Datum: pivot axis at the stamp's centre plane; mm.

- Rocks inside a stamp's hollow yoke, so that a thumb push at the top locks both legs at the bottom.
- Legs of the yoke: slots at x ±27.9 to ±29.7, with windows for the hooks in front, 29.4 to 36.0 below the axis. Pivot seats, 2.7 across, lie outside them; they are open to the rear, where the yoke's back closes them.
- Crossbar: room from 17 to 21 above the axis, to 24 in the middle.
- Catches: edges 6.7 forward of the axis and 30.8 below it, with undersides rising forward at 40°. When free, nothing may stand more than 6.4 forward there.
- Button: its stem, 2.8 x 1.6, pushes rearward at the centre, 20.3 up, and must stay attached.
- Return spring of the lock: 3.4 outside, 2.6 inside, 19.2 up, pushes forward with 3.4 to 4.6 N.
- The free bar rests on ribs 1.5 forward of the axis. A stop behind the bar allows 4°.
- Each catch loads its hook with 4.3 N, or 9.4 N at a second, lower position. The thumb may push 30 N.
- 100,000 a year.

A single U-shaped rocker moves both hooks together. Its legs are 1.4 mm thick, for 0.2 mm a side in the slots, and 4.4 mm deep in the direction they bend.

The hook tips rest 6.0 mm forward of the axis. At 30 mm below it, 4° moves them 2.1 mm, and they catch by 1.4 mm. Their upper faces slope at 36°, which the swing turns into the catches' 40°.

The load then holds the lock. On that slope 4.3 N also pushes the hook forward with 3.6 N. Less the moment of the downward push, this leaves 72 Nmm a hook, 144 for both, against 4.6 x 19.2 = 88 Nmm from the spring.

A boss at the centre has a pocket for the stem and flanks for the button to grip; a peg behind locates the spring. I mould it in acetal, with slides for the undercut hooks. A 30 N push on a blocked lock bends the bar onto its stop, and remains to be tested.

The model, in OpenSCAD:

```openscad
// Lock link. A rocker in the yoke: the button pushes its bar back, and its hooks swing forward under the catches.
//
// The origin is the stamp's centre at table height, with the front toward -Y; the pivot axis lies at y = -3.3, z = 95.

$fn = 96;
EPS = 0.01;

PLAY = 0.2;  // running clearance
FIT = 0.3;  // the stem's sideways play in its pocket
SEAM = 0.1;  // between pieces that stand still
CATCH_ANGLE = 40;
BAND_Z = 117.8;
CROWN_R = 300;
LEG_X = 26.6;
LEG_Z = 44.7;
BAR_Z = 110.7;
YOKE_T = 1.3;
PIVOT_Y = -3.3;
PIVOT_Z = 95;
PIVOT_D = 2.4;
LOCK_ANGLE = 4;
LINK_Y0 = -4.8;
LINK_Y1 = -0.4;
LINK_T = 1.4;
LINK_Z = 114.4;
HOOK_Y = -9.3;
HOOK_Z = 64.8;
HOOK_H = 5.5;
LOCK_SPRING_D = 3.4;
LOCK_SPRING_Z = 114.2;
STEM_X = 1.4;
STEM_H = 1.6;
STEM_Z = 115.3;
STEM_END = LINK_Y0 + 1.5;
BOSS_X = 2.8;

x0 = LEG_X + YOKE_T + PLAY;
drop = 3 * tan(CATCH_ANGLE - LOCK_ANGLE);
heel = HOOK_Z - HOOK_H;
boss_z0 = LINK_Z - 1;
boss_z1 = STEM_Z + STEM_H / 2 + 1.2;

function bow(x, apex, radius) = apex - radius + sqrt(radius^2 - x^2);

// An outline with upright sides, a crowned top and round corners; one cut from another leaves the U.
module arch(x, z, r, z0 = LEG_Z) {
    crown = CROWN_R - BAND_Z + z;
    shoulder = (x - r) * crown / (crown - r);  // where the crown meets the round corner
    steps = 24;
    hull() {
        polygon(concat(
            [[x, z0], [-x, z0]],
            [for (i = [-steps:steps]) let (px = shoulder * i / steps) [px, bow(px, z, crown)]]
        ));
        for (side = [-1, 1])
            translate([side * (x - r), bow(x - r, z - r, crown - r)])
                circle(r);
    }
}

module frame() {
    translate([0, LINK_Y1, 0])
        rotate([90, 0, 0])
            linear_extrude(LINK_Y1 - LINK_Y0) {
                difference() {
                    arch(x0 + LINK_T, LINK_Z, 4.5, heel);
                    arch(x0, BAR_Z + YOKE_T + 0.5, 4);
                }
                // boss
                translate([-BOSS_X, boss_z0])
                    square([2 * BOSS_X, boss_z1 - boss_z0]);
            }
}

module hook() {
    translate([x0, 0, 0])
        rotate([90, 0, 90])
            linear_extrude(LINK_T)
                polygon([
                    [LINK_Y0 + EPS, HOOK_Z - drop],
                    [HOOK_Y + 3, HOOK_Z - drop],
                    [HOOK_Y, HOOK_Z],
                    [HOOK_Y + 0.25, heel + 2],
                    [HOOK_Y + 2, heel],
                    [LINK_Y0 + EPS, heel],
                ]);
}

module pivot() {
    translate([x0 + LINK_T - EPS, PIVOT_Y, PIVOT_Z])
        rotate([0, 90, 0])
            cylinder(d = PIVOT_D, h = 2 + EPS);
}

module stem_socket() {
    width = 2 * STEM_X + FIT;
    height = STEM_H + SEAM;
    translate([-width / 2, LINK_Y0 - EPS, STEM_Z - height / 2])
        cube([width, STEM_END - LINK_Y0 + EPS, height]);
}

module spring_peg() {
    translate([0, LINK_Y1 + 2, LOCK_SPRING_Z])
        rotate([90, 0, 0])
            cylinder(d = LOCK_SPRING_D - 1, h = 2 + EPS);
}

module link() {
    difference() {
        frame();
        stem_socket();
    }
    for (side = [0, 1])
        mirror([side, 0, 0]) {
            hook();
            pivot();
        }
    spring_peg();
}

link();
```
